Half of the track on which a weld scanner drives round a coated pipe. Two halves make the ring; 40 are needed a year.

- The inner face rests on supports at radius 529 mm from the pipe's axis. The halves end 7 mm apart at each of the two seams. Two 2.5 mm shims, bevelled like the track, carry the wheels across and leave 2 mm open.
- Four grooved wheels grip the edges, which lie 120 mm apart. The groove flanks slope 15° to each face of the track and are 3 mm apart at 1.8 mm inside the edge.
- Each wheel presses with 430 N and rolls along the whole edge. Two of them drive by friction.
- A block under each end takes four M4 countersunk screws, 8 mm from the end, at 16 and 30 mm each side of the centreline. Its 12 mm wide boss rises through the track.
- An M6 screw behind that boss lies in the track's mid-thickness. It and its key need room up to 70 mm from the end.
- Rain, mud and grit.

The edges decide the material. Each groove flank presses with 430 / (2 sin 15°) = 830 N on a narrow line, in grit and rain, so I use hard-rolled 301 strip: it resists wear and rust without heat treatment after forming.

The strip is 3 mm thick and 120 mm wide, to suit the grooves. It is cut by laser, rolled to 529 mm inside, drilled, and ground along the edges. At 40 a year that needs no tooling of its own. The ground bevels are 1.8 mm long at 15° on both faces, and leave a 2 mm edge.

Each half spans 179.2°, which leaves the 7 mm seams. A slot 12.4 mm wide and 72 mm long opens at each end. It clears the boss by 0.2 mm a side and gives the screw and key their room. The M4 countersinks keep the screw heads flush, and 5 mm of strip remains between the slot and the nearest countersink.

The model, in CadQuery:

```python
"""Band. One half, of hard-rolled strip."""

import math
import cadquery as cq

PIPE_R = 510
COAT_T = 3
BAND_W = 120
BAND_T = 3
STAND_OFF_H = 16
BAND_R = PIPE_R + COAT_T + STAND_OFF_H  # inside
TRACK_R = BAND_R + BAND_T / 2
BEVEL_L, BEVEL_ANGLE = 1.8, 15  # on both faces of both edges
SEAM_GAP = 7
SEAM_ARC = math.degrees(SEAM_GAP / TRACK_R)
LUG_L = 16
LUG_BOSS = 12
LUG_SCREWS = (-30, -16, 16, 30)
LUG_ANGLE = math.degrees((SEAM_GAP + LUG_L) / 2 / BAND_R)  # from the seam to the lug's middle
KEY_SLOT_W, KEY_SLOT_L = LUG_BOSS + 0.4, 72  # room in the band for the lug's boss, the screw and its key
THREADS = {3: (0.5, 2.5, 3.4), 4: (0.7, 3.3, 4.5), 5: (0.8, 4.2, 5.5), 6: (1, 5, 6.6), 8: (1.25, 6.8, 9)}


def tan(angle):
    return math.tan(math.radians(angle))


def sunk_hole(wp, m, depth):
    """For an ISO 10642 head."""
    return wp.cskHole(THREADS[m][2], 2 * 1.12 * m, 90, depth)


def band_face(side):
    """The (radius, z) outline of the band's inner or outer face."""
    face = TRACK_R + side * BAND_T / 2
    edge = face - side * BEVEL_L * tan(BEVEL_ANGLE)
    return [(edge, 0), (face, BEVEL_L), (face, BAND_W - BEVEL_L), (edge, BAND_W)]


BAND_ARC, KEY_SLOT_ARC = 180 - SEAM_ARC, math.degrees(KEY_SLOT_L / TRACK_R)


def at_band_ends(angle):
    """Planes on the band's outer face, so many degrees in from each end, with x along the band's width."""
    planes = []
    for a in (math.radians(angle), math.radians(BAND_ARC - angle)):
        out = cq.Vector(math.cos(a), math.sin(a), 0)
        planes.append(cq.Plane(out * (BAND_R + BAND_T) + cq.Vector(0, 0, BAND_W / 2), (0, 0, 1), out))
    return planes


band = (
    cq.Workplane("XZ")
    .polyline(band_face(1) + band_face(-1)[::-1])
    .close()
    .revolve(BAND_ARC, (0, 0, 0), (0, 1, 0))
)

key_slot = (
    cq.Workplane("XZ")
    .moveTo(TRACK_R, BAND_W / 2)
    .rect(2 * BAND_T, KEY_SLOT_W)
    .revolve(KEY_SLOT_ARC + 1, (0, 0, 0), (0, 1, 0))
)
for start in (-1, BAND_ARC - KEY_SLOT_ARC):
    band = band.cut(key_slot.rotate((0, 0, 0), (0, 0, 1), start))

for plane in at_band_ends(LUG_ANGLE - SEAM_ARC / 2):
    screws = band.copyWorkplane(cq.Workplane(plane)).pushPoints([(z, 0) for z in LUG_SCREWS])
    band = sunk_hole(screws, 4, BAND_T + 1)

result = band
```
